A spray nozzle must hang below the rotor of a farm drone, fed by a hose that runs down inside its support. Measure down from the pod's underside. A socket with a 14.1 mm bore has its stop at 4 mm and its mouth at 41 mm. The nozzle's clamping collar, bore 14 mm, has its floor at 153 mm, and a 4.6 mm barb for the hose stands 20 mm up from that floor. The hose is 6 mm across. It comes from the aircraft's side, sloping down at 45 degrees, and meets the support's surface about 55 mm down. The nozzle's tip, at 220 mm, may catch a crop stem with 30 N. Pesticide wets it daily. Yearly need: 400.

Socket and collar both ask for 14 mm outside, and stock aluminium tube gives that without turning. I saw it to 149 mm, from the socket's stop to the collar's floor, then slot and anodise it.

A 2 mm wall leaves a 10 mm bore, enough for the 6 mm hose and for its swelling over the barb.

The hose enters through a slot 22 mm long and 7 mm wide, in one wall only. It is long because the hose crosses the wall at 45 degrees. It starts 43 mm down, just below the socket's mouth.

The slot is also the weakest place. A 30 N snag puts 5.2 N m at its upper end, where the cut section has a modulus of about 110 mm³. That is 47 MPa, far below the alloy's yield. At the socket's mouth the whole tube sees 27 MPa.

The part in CadQuery (millimetres):

```python
"""Drop rod. The pod's underside lies at z = -32, and the aircraft's middle toward -x."""

import cadquery as cq

ROD_D, ROD_WALL, ROD_Z = 14, 2, (-185, -36)
ROD_SLOT_Z, ROD_SLOT = -86, (22, 7)

drop = (
    cq.Workplane("XY")
    .workplane(offset=ROD_Z[0])
    .circle(ROD_D / 2)
    .circle(ROD_D / 2 - ROD_WALL)
    .extrude(ROD_Z[1] - ROD_Z[0])
)

# the hose enters here
slot = (
    cq.Workplane("YZ")
    .center(0, ROD_SLOT_Z)
    .slot2D(*ROD_SLOT, angle=90)
    .extrude(-ROD_D)
)

result = drop.cut(slot)
```
